An enclosed power supply, 97 x 99 x 30 mm and 250 g, hangs on an upright sheet inside an instrument. Only the side away from that sheet can be reached, through the rear cover, yet the supply's threads are in its base, which faces the sheet. Design what goes between.

Datum: the centre of the supply's base.
- Supply: two M3 threads at 27.5 mm above and below. Screws may enter the case by 3 mm at most, or they touch live parts. We stock M3 x 6 and M3 x 8 pan heads, 5.6 mm across and 2.4 high.
- Sheet: 1.5 mm thick, with M3 nuts at 58 mm above and below, and 7 mm holes behind the supply's two threads.
- The supply is 99 mm high in this position. It must come out to the rear with a screwdriver, without touching the sheet's other side.
- 150 a year.

A flat plate, screwed to the supply first and then to the sheet, solves the access problem. It measures 56 x 130 mm and is longer than the supply. Its outer holes, 116 mm apart, therefore lie 8.5 mm beyond the case at each end, where a screwdriver reaches them from the rear.

The thickness sets the screw depth. An M3 x 6 may be 6.24 mm long, so through a 3 mm plate it could enter the case by 3.24 mm, 0.24 mm too deep, and touch live parts. The plate is therefore 4 mm thick: the same screw enters by 2 mm, or 2.24 mm at its longest, and its four turns hold 250 g with ease. The outer screws must be M3 x 8, which reach 4 mm past this plate, through the sheet and its nuts; an M3 x 6 would reach only 2 mm, and the sheet alone takes 1.5 mm.

The supply's screws go in from the plate's other face. Their heads stand proud there and sink into the sheet's 7 mm holes, so the plate lies flat and needs no countersinks.

All four holes are 3.4 mm. The plate is laser-cut from 4 mm 6061-T6, then tumbled and anodised; it has no bends and no threads.

CAD program (FreeCAD, mm):

```python
"""Supply carrier. Lets the supply come out through the rear, and sets how deep its screws enter the case.

The sheet lies at z = 0 and the supply's base at z = CARRIER_T; y points up.
"""

import FreeCAD as App
import Part
from FreeCAD import Vector

CLEAR = {3: 3.4, 4: 4.5, 5: 5.5}
SUPPLY_SCREWS = 55
CARRIER_W = 56
CARRIER_L = 130
CARRIER_T = 4  # an M3 x 6, 6.24 at its longest, enters the case by 2.24; 3 is allowed
CARRIER_SCREWS = 116
SIDES = (-1, 1)

plate = Part.makeBox(CARRIER_W, CARRIER_L, CARRIER_T, Vector(-CARRIER_W / 2, -CARRIER_L / 2, 0))
corners = [e for e in plate.Edges if e.BoundBox.ZLength > CARRIER_T / 2]
plate = plate.makeFillet(3, corners)

holes = [
    Part.makeCylinder(CLEAR[3] / 2, CARRIER_T + 2, Vector(0, s * span / 2, -1))
    for span in (SUPPLY_SCREWS, CARRIER_SCREWS)
    for s in SIDES
]

result = plate.cut(holes)
Part.show(result)
```
